Under the front of a toilet's seat, a hand crank stows in a notch cut into the 5 mm ABS shell. This part lines the notch and carries the crank's front bearing. Heights run from the notch's sill, widths from the centreline. The notch is 306.6 mm wide and 29.3 mm deep behind a front that has a 53 mm flat and 170 mm radii; the deck's top is at 51 mm. The crank's 12.7 mm rod turns and slides 126 mm to the right, at 19 mm. There, back from that front, the arm's hub, under 19 mm across, ends at 35 mm and a 19 mm tube starts at 62 mm. The arm is 27 mm high and 22 mm deep. Two seat feet land 140 mm either side, 40 mm back, at 54 mm, and bring 1,500 N together. The deck's cut edge there is unsupported. We need 3,000 a year.

The part must carry the seat's front as well as house the crank. I mould it in ABS, which glues well to the ABS shell, with walls of about 3 mm (2.5 mm in the floor, some 4 mm at the brow's ends) and the mould parted along the curved face.

Its closed ends stand on the sill, but that is only the shell's 5 mm edge, and the feet land about 29 mm behind it. Their 750 N a side tips the part back with 22 N·m, so most of the load goes through the lap on top into the deck's cut edge, and not down the ends. I have not shown that the 5 mm deck bears this: a glued shell must hold 750 N on each foot before the mould is cut. Behind each end a cleat runs 14 mm under the deck and holds up the cut edge when the deck itself is loaded; without it that edge would hang from the glued lap on top and peel it. The cleat too is behind the sill, so a load on it also tips the part back, and it holds only as well as the glue at the sill and the notch's ends. It lies 0.3 to 0.5 mm below the deck, and near the feet the draft leaves about 0.5 mm under the lap and under the closed ends, so glue must fill those gaps too. The cleats have a 1.5 mm lead, because the part slides in from the front.

The recess is about 32 mm high inside, for the 27 mm arm. A brow above it stands 3.5 mm proud of the face. A cup about 23 mm across takes the arm's hub, and behind it the rod runs in a drafted bore, 13.6 mm at its mouth, which ends 1 mm short of the tube.

CAD program (CadQuery, mm):

```python
"""Crank pocket. The recess under the seat, with its brow and the crank's front bearing.

Z runs up from the floor, so the notch's sill is at 659 (POCKET_Z). Y runs back; at the rod's height the front's flat is at y = 24, and at the rod itself the front has curved back to y = 57, from where the hub's 35 mm and the tube's 62 mm run.
The pedestal is the part of the shell that the notch is cut into.
"""

import math
import cadquery as cq


WALL = 5
DECK_Z = 710
PEDESTAL_FOOT, PEDESTAL_TOP = (54, 155, 23, 616), (12, 178, 25, DECK_Z)  # half flat, radius, front, height
DRUM_Z = 437
MODULE = 4
PINION_TEETH = 17
GEAR_TEETH = 119
CENTRES = MODULE * (PINION_TEETH + GEAR_TEETH) / 2
SHAFT_X = 126
SHAFT_Z = DRUM_Z + math.sqrt(CENTRES ** 2 - SHAFT_X ** 2)
TUBE_Y = (118.5, 808)
ROD_D = 12.7
HUB_Y = 92
END_PLAY = 1
POCKET_HALF = 153
POCKET_Z = 659
POCKET_DEPTH = 29
POCKET_BACK = 116
POCKET_WALL = 3
BROW_Z, BROW_OUT = (693, 714), 3.5
CLEAT_X, CLEAT_Z, CLEAT_L, CLEAT_LEAD = (148.5, 152), (684, DECK_Z - WALL - 0.3), 14, 1.5  # the pocket's ends run on under the deck and carry it


def facing(at, way):
    """A workplane at a point, with its z along way."""
    return cq.Workplane(cq.Plane(at, normal=way))


def bosses(seat, d, height):
    """Round bosses with draft, standing on their seats."""
    return seat.circle(d / 2).extrude(height, combine=False, taper=0.6)


def block(x, z, y, depth):
    """A block over the spans x and z, which narrows with draft from y on."""
    plane = cq.Plane((sum(x) / 2, y, sum(z) / 2), (1, 0, 0), (0, depth, 0))
    return cq.Workplane(plane).rect(x[1] - x[0], z[1] - z[0]).extrude(abs(depth), taper=0.55)


def plan(half, y0, y1, front_r, rear_r=None):
    """A sketch from y0 to y1 with round corners."""
    return (
        cq.Sketch()
        .push([(0, (y0 + y1) / 2)])
        .rect(2 * half, y1 - y0)
        .reset()
        .vertices("<Y")
        .fillet(front_r)
        .reset()
        .vertices(">Y")
        .fillet(rear_r or front_r)
        .reset()
    )


def nose(z, inset=0):
    """The pedestal's plan at height z."""
    share = (z - PEDESTAL_FOOT[3]) / (DECK_Z - PEDESTAL_FOOT[3])
    flat, radius, front = (a + share * (b - a) for a, b in zip(PEDESTAL_FOOT[:3], PEDESTAL_TOP[:3]))
    return plan(flat + radius - inset, front + inset, 300, radius - inset, 10)


def pedestal(inset, z0, z1):
    sections = [nose(z, inset).moved(cq.Location((0, 0, z))) for z in (z0, z1)]
    return cq.Workplane("XY").placeSketch(*sections).loft(ruled=True)


def nose_block(z, inset, z0=600, z1=750):
    return cq.Workplane("XY", origin=(0, 0, z0)).placeSketch(nose(z, inset)).extrude(z1 - z0)


def pocket_plan():
    """The crank pocket and its notch, which ends in the rounds that a 12 mm cutter leaves."""
    return (
        plan(POCKET_HALF, -20, 150, 10)
        .face(nose(SHAFT_Z, POCKET_DEPTH), mode="s")
        .reset()
        .vertices(">Y")
        .fillet(5.8)
        .reset()
    )


hub, back = facing((SHAFT_X, HUB_Y, SHAFT_Z), (0, 1, 0)), POCKET_DEPTH - POCKET_WALL
outside, inside = (-POCKET_HALF, POCKET_HALF), (POCKET_WALL - POCKET_HALF, POCKET_HALF - POCKET_WALL)

pocket = cq.Workplane("XY", origin=(0, 0, POCKET_Z - 1)).placeSketch(pocket_plan()).extrude(70)
body = (
    pedestal(0, POCKET_Z - 1, BROW_Z[0] + 2)
    .union(pedestal(-BROW_OUT, *BROW_Z))
    .intersect(block(outside, (POCKET_Z, BROW_Z[1]), 20, 110))
    .intersect(pocket)
)

lap = block((inside[0] + 4, inside[1] - 4), (DECK_Z - 1, BROW_Z[1]), 20, 103)  # it is bonded on the deck, as the floor is on the sill
body = body.union(lap.intersect(nose_block(SHAFT_Z, 18)).cut(nose_block(SHAFT_Z, POCKET_DEPTH + 11)))

cleats = (
    block(CLEAT_X, CLEAT_Z, POCKET_BACK - 4, 4 + CLEAT_L)
    .faces(">Y")
    .edges("|X")
    .chamfer(CLEAT_LEAD)
    .mirror("YZ", union=True)
)
body = (
    body.union(cleats)
    .union(bosses(hub.workplane(offset=-20), 29, 20 + POCKET_WALL))
    .union(bosses(hub, ROD_D + 8, TUBE_Y[0] - END_PLAY - HUB_Y))
)

recess = block(inside, (POCKET_Z + POCKET_WALL - 0.5, BROW_Z[0] + 0.5), 20, POCKET_BACK - POCKET_WALL - 20)
body = (
    body.cut(recess.cut(nose_block(SHAFT_Z, back)))
    .cut(bosses(hub.workplane(offset=-32), 23.5, 32))
    .cut(bosses(hub, ROD_D + 0.9, TUBE_Y[0] - HUB_Y))
)

hollow = block((inside[0] + 1.5, inside[1] - 1.5), (BROW_Z[0] + POCKET_WALL, DECK_Z + 0.72), 130, -110)
result = body.cut(hollow.intersect(pedestal(POCKET_WALL - BROW_OUT, *BROW_Z)))
```
